We need the plate from which a pipetting head hangs, and which a lead screw raises and lowers. Datum: the middle of its upper edge, on the rear face. Distances are downward.

Behind it are two MGN12H carriages at x ±28, 29 mm down, each with M3 threads on a 20 mm square, 4 mm deep. In front, the lead screw's nut block is held by M4 screws at x ±10, 18 mm down. The head's top plate lies 110 mm down; M4 screws come up through it at x 0 and ±30, 4 mm ahead of the rear face. A 5 mm hardened pin, 43 mm down at x 0, must point rearward as the lower stop.

The upper edge is the upper stop, and an inductive sensor at x 32 looks down on it.

The head weighs 60 N. In a crash 260 N pushes up, 8 mm behind the rear face. 150 a year.

All the interfaces fit a rectangle, so this stays a plain plate of aluminium 6061-T6, milled to 90 x 110 x 8 mm and anodised.

Thickness follows from the lower edge. The three M4 threads lie 4 mm from the rear face, so 8 mm centres them with 2 mm of metal on each side. They run 14 mm deep. The same 8 mm gives the nut's M4 screws two diameters of thread.

Bending is no concern. The crash load acts 12 mm from mid-thickness, and 260 x 12/(90 x 8²/6) = 3.3 MPa.

The carriage screws sit in counterbores that leave 5 mm under the heads. An M3 x 8 screw then engages 3 mm and does not bottom in the 4 mm thread.

The pin's hole is reamed to 4.98 mm for a press fit. The upper edge is straight and unbroken, because it serves as both stop and sensor target.

The part in OpenSCAD (millimetres):

```openscad
// Slide. The rear face lies on z = 0, and y runs up from an origin 48 mm below the upper edge.

$fn = 96;
eps = 0.01;

CLEAR_3 = 3.4;
CBORE_D = 6;
SPACER_H = 9;
SIDES = [-1, 1];
MGN12H_HOLES = [20, 20];
BLOCK_GRIP = 5;
CROSS_H = 96;
CROSS_Z = 300;
SADDLE_W = 90;
SADDLE_T = 8;
Z_RAILS = [-28, 28];
Z_BLOCK_Z = 19;
Z_PIN_SEAT = 4.98;
Z_PIN_Z = 5;
SLIDE_SCREWS = [-30, 0, 30];
NUT_Z = 30;
NUT_SCREWS = [-10, 10];
HEAD_Z = 150;
NOSE_T = 8;
PLATE_T = 6;
CLIP_T = 0.7;
LOCK_STROKE = 7.5;
METER_STROKE = 19;
FLANGE_T = 1;
STAGE_H = 2 * PLATE_T + SPACER_H;
LOCK_Z = HEAD_Z + NOSE_T + FLANGE_T;
METER_Z = LOCK_Z + STAGE_H + LOCK_STROKE + CLIP_T;
CLIPS_Z = [METER_Z - CLIP_T, METER_Z + STAGE_H + METER_STROKE];
CROWN_Z = CLIPS_Z[1] + 3.8;

function block_screws(holes, x = 0, y = 0) =
    [for (i = SIDES, j = SIDES) [x + i * holes[0] / 2, y + j * holes[1] / 2]];

// Holes up from z = 0; a thread is drawn at its major diameter.
module drill(points, d, depth) {
    for (p = points)
        translate([p[0], p[1], -eps])
            cylinder(d = d, h = depth + eps);
}

// Through holes with a bore sunk from height z.
module counterbore(points, z, depth, d = CLEAR_3, bore = CBORE_D) {
    drill(points, d, z + eps);
    for (p = points)
        translate([p[0], p[1], z - depth])
            cylinder(d = bore, h = depth + eps);
}

foot = CROWN_Z + PLATE_T - CROSS_Z;

module slide() {
    difference() {
        translate([-SADDLE_W / 2, foot, 0])
            cube([SADDLE_W, CROSS_H / 2 - foot, SADDLE_T]);

        for (x = Z_RAILS)
            counterbore(block_screws(MGN12H_HOLES, x, Z_BLOCK_Z), SADDLE_T, SADDLE_T - BLOCK_GRIP);
        drill([for (x = NUT_SCREWS) [x, NUT_Z]], 4, SADDLE_T + eps);
        drill([[0, Z_PIN_Z]], Z_PIN_SEAT, SADDLE_T + eps);
        translate([0, foot, SADDLE_T / 2])
            rotate([-90, 0, 0])
                drill([for (x = SLIDE_SCREWS) [x, 0]], 4, 14);
    }
}

slide();
```
